When our cargo robot parks on its dock, sprung contacts in the floor unit press up against two metal plates under the robot. This is one of those plates; 1,000 a year.

Take the plate's centre as datum. Charging current is 25 A. The dock's contact has a rounded tip about 16 mm across. It lands up to 30 mm off centre across the robot and 15 mm off centre lengthwise, and slides on from the rear, so the underside must be smooth.

The plate lies in a plastic block 10 mm thick, recessed to suit, with its face flush. The other pole's centre is 136 mm away; keep at least 30 mm between the plates.

Inside the robot a steel frame wall stands above, its outer face 14 mm outboard of the datum. The lead comes down outboard of that wall and ends in an M6 lug, 12 mm wide. Floors are damp-mopped.

The landing area sets the size. Across the robot the tip reaches 30 + 8 = 38 mm from the centre, and lengthwise 15 + 8 = 23 mm. A plate of 96 × 50 mm covers both, and leaves 40 mm to the other pole.

Brass C260 conducts well and wears better than copper under a sliding tip. At 3 mm thick the current density is only 25/(50 × 3) = 0.17 A/mm². The thickness is there for wear and to hold pressed-in studs. Ten micrometres of nickel keep mop water from tarnishing the surface.

The outline is a laser-cut rectangle with 6 mm corners, tumbled so that no burr catches the dock's contact.

Two M6 studs are pressed in flush, 34 mm outboard of the centre and 26 mm apart. That puts them 20 mm outside the frame wall, with room for lug and nut. They hold the plate in its block, and one of them also takes the lead, so no screw head interrupts the contact face.

CAD program (build123d, mm):

```python
"""Charge contact."""

from build123d import *

def grid(xs, ys, z=0):
    return [Pos(x, y, z) for x in xs for y in ys]


def pair(half):
    return -half, half


def lifted(places, height):
    return [place * Pos(0, 0, height) for place in places]


CONTACT_L = 96
CONTACT_W = 50
CONTACT_T = 3
STUD_X = 34
STUD_Y = 13
CONTACT_STUDS = grid([STUD_X], pair(STUD_Y))


def oblong(length, width, radius=0, place=Pos()):
    """A rectangle about a place, with round corners, or round ends if the radius is half its width."""
    with BuildSketch(Plane(place)) as sketch:
        if 2 * radius == min(length, width):
            SlotOverall(max(length, width), 2 * radius, rotation=90 * (width > length))
        elif radius:
            RectangleRounded(length, width, radius)
        else:
            Rectangle(length, width)
    return sketch.sketch


def discs(places, d):
    with BuildSketch(*[Plane(place) for place in places]) as sketch:
        Circle(d / 2)
    return sketch.sketch


def holes(places, d, depth, above=0.5):
    extrude(discs(lifted(places, above), d), -depth - above, mode=Mode.SUBTRACT)


length = CONTACT_L
width = CONTACT_W
thickness = CONTACT_T
radius = 6
places = CONTACT_STUDS
d = 6

with BuildPart() as plate:
    extrude(oblong(length, width, radius), thickness)
    if places:
        holes(lifted(places, thickness), d, thickness + 1)

result = plate.part
```
